Design the outrigger that joins a float to the submerged hub of an oil skimmer head. Distances run outward from the hub's upright axis and upward from its mid-plane.

**Hub end:** an M6 female thread lies on the mid-plane, from 41.8 mm inward to 27.8 mm. The hole behind it is open to 22.5 mm. An M6 lock nut, 5.2 mm thick, jams on the thread's outer face and must be able to back off. The outrigger is turned in this thread to level the float.

**Float end:** a blind M6 socket opens downward at 106.5 mm out and 29.0 mm up, its axis leaning 3° outward from upright. Its flat floor is 13 mm in, and the outrigger must seat there.

**Load:** 20 N in any direction, anywhere on the float, a 102 mm ball centred 109 mm out and 82 mm up. The outrigger must not bend for good.

The liquid is coolant or wash water at up to 60 °C. We use 900 a year.

Both neighbours have M6 threads, so stock M6 threaded rod in A2-70 stainless does the whole job: 114 mm of it, cut, chamfered 0.5 mm and bent once. No thread has to be cut, only cleaned after bending.

The bend is 87° at 20 mm radius, over three diameters. It leaves two straight legs. The long one runs from 25.5 to 86 mm, so the rod fills the hub's thread and passes 2.3 mm beyond it, and the nut can back off 39 mm. The short one is 23 mm straight: 13 mm go into the socket and 10 mm stay clear.

The worst knock, on the float's far side, acts 157 mm from the hub's thread. On the 4.77 mm thread core it gives 20 × 157 / 10.7 = 293 MPa, against a yield of 450 MPa. A hard pull by hand, about 30 N at the same place, would still bend it.

CAD program (CadQuery, mm):

```python
"""Arm."""

import math

import cadquery as cq

ARM_D = 6
ARM_REACH = 105  # hub axis to the corner of the bend
ARM_RISE = 42  # corner to tip
ARM_BEND, ARM_BEND_R = 87, 20  # the floats splay a little outward
ARM_IN_HUB = 16
ARM_CHAMFER = 0.5
HUB_D = 83
ARM_START = HUB_D / 2 - ARM_IN_HUB
ARM_UP = (math.cos(math.radians(ARM_BEND)), math.sin(math.radians(ARM_BEND)))  # in XZ
ARM_TIP = (ARM_REACH + ARM_UP[0] * ARM_RISE, ARM_UP[1] * ARM_RISE)
BEND_LEG = ARM_BEND_R * math.tan(math.radians(ARM_BEND / 2))  # corner to end of the arc

path = (
    cq.Workplane("XZ")
    .moveTo(ARM_START, 0)
    .lineTo(ARM_REACH - BEND_LEG, 0)
    .tangentArcPoint(
        (ARM_REACH + ARM_UP[0] * BEND_LEG, ARM_UP[1] * BEND_LEG), relative=False
    )
    .lineTo(*ARM_TIP)
)

arm = (
    cq.Workplane("YZ", origin=(ARM_START, 0, 0))
    .circle(ARM_D / 2)
    .sweep(path)
    .faces("%PLANE")
    .edges()
    .chamfer(ARM_CHAMFER)
)

result = arm
```
